- Lid of the box that holds a driverless sweeper's controllers. It keeps dust out.
- Datum: the plane of the box walls' upper edges, and the box's centre.
- The box is 352 mm wide outside, and its end walls reach x = ±275 mm.
- Four posts with M6 threads stand at x = ±288, y = ±136. Their tops are 4 mm above the datum.
- A foam strip 10 mm wide and 6 mm thick, stuck under the lid, must be squeezed to 4 mm on the walls.
- Cable entries stand 4 mm out from the long walls, up to 20 mm below their edges.
- The hood above lets the lid rise 8 mm; then it must leave sideways, along x.
- 100 a year.

The way out shapes this lid. It can rise only 8 mm, so it may have no rim at its ends, where a rim would catch on the box. I fold flanges down along the two long sides only, and the lid slides out over the box like a drawer.

The flanges are 14 mm deep and 364 mm apart inside. They hang 6 mm outside the walls and end 10 mm above the cable entries. They also keep the lid straight between screws 576 mm apart: with them the 2 mm sheet is about 18 times as stiff as flat, so the foam stays pressed along its whole length.

The posts set the squeeze, so the screws can simply be tightened home. They stand outside the sealed area, and the four 6.6 mm holes let in no dust. Aluminium, laser-cut and folded, gives a lid 604 mm long that weighs about 1.3 kg and lifts off with one hand.

The model, in build123d:

```python
"""Electronics cover. It stands on four posts, which set the squeeze of its gasket, and leaves sideways under the hood.
z = 0 is the sheet's underside, 4 above the box walls' upper edges; the box's centre lies at x = 0, y = -664."""

import math
from build123d import *

SIDE = Plane.YZ
PLAN = Plane.XY
ADD = Mode.ADD
CUT = Mode.SUBTRACT
CLEAR = {3: 3.4, 4: 4.5, 5: 5.5, 6: 6.6, 8: 9, 10: 11, 12: 13.5}  # ISO 273, medium
BEND_RADIUS = {1.5: 2, 2: 2, 3: 4, 4: 5, 6: 10, 8: 10, 15: 30}  # inside, by thickness


def grid(us, vs):
    return [(u, v) for u in us for v in vs]


def outline(*corners, mode=ADD):
    """Adds a polygon to the open sketch. A third number rounds that corner."""
    points, marks = [Vector(c[0], c[1]) for c in corners], []
    for k, (corner, point) in enumerate(zip(corners, points)):
        if len(corner) < 3 or not corner[2]:
            marks.append([point])
            continue
        back, on = (points[k - 1] - point).normalized(), (points[(k + 1) % len(points)] - point).normalized()
        half = math.acos(back.dot(on)) / 2
        leg = corner[2] / math.tan(half)
        marks.append([point + back * leg, point + (back + on).normalized() * (corner[2] / math.sin(half) - corner[2]), point + on * leg])
    edges = []
    for here, after in zip(marks, marks[1:] + marks[:1]):
        if len(here) == 3:
            edges.append(Edge.make_three_point_arc(*here))
        if (after[0] - here[-1]).length > 1e-6:
            edges.append(Edge.make_line(here[-1], after[0]))
    face = Face(Wire(edges))
    add(face if face.normal_at().Z > 0 else -face, mode=mode)


def folded(thickness, *line):
    """Adds the section of a folded sheet. The metal lies to the left of the line; a third number is a bend's inside radius."""
    points = [Vector(p[0], p[1]) for p in line]
    lefts = [Vector(a.Y - b.Y, b.X - a.X).normalized() for a, b in zip(points, points[1:])]
    near, far = [], []
    for k, (point, a, b) in enumerate(zip(points, lefts[:1] + lefts, lefts + lefts[-1:])):
        radii = (0, 0)
        if 0 < k < len(points) - 1:
            inner = line[k][2] if len(line[k]) > 2 else BEND_RADIUS[thickness]
            radii = (inner + thickness, inner) if a.cross(b).Z > 0 else (inner, inner + thickness)
        across = point + (a + b) * (thickness / (1 + a.dot(b)))
        near.append((point.X, point.Y, radii[0]))
        far.append((across.X, across.Y, radii[1]))
    outline(*near, *reversed(far))


def drill(diameter, plane, places, start, end, mode=CUT):
    """Holes square to a sketch plane, between two offsets from it."""
    add([Solid.make_cylinder(diameter / 2, abs(end - start), Plane(plane.from_local_coords((*p, min(start, end))), z_dir=plane.z_dir)) for p in places], mode=mode)


BAY = 176
BAY_Y = -752
DIVIDERS = [BAY_Y + k * BAY / 2 for k in (-1, 1, 3)]
BOX_FRONT, BOX_Y, BOX_BACK = DIVIDERS
MOUNTS = grid((-288, 288), (BOX_FRONT + 40, BOX_BACK - 40))
TRAY_HALF = 302
BOX_LID_T = 2

with BuildPart() as cover:
    with BuildSketch(SIDE):
        folded(BOX_LID_T, (BOX_FRONT - 6, -14), (BOX_FRONT - 6, 0), (BOX_BACK + 6, 0), (BOX_BACK + 6, -14))
    extrude(amount=TRAY_HALF, both=True)
    drill(CLEAR[6], PLAN, MOUNTS, 0, BOX_LID_T)

result = cover.part
```
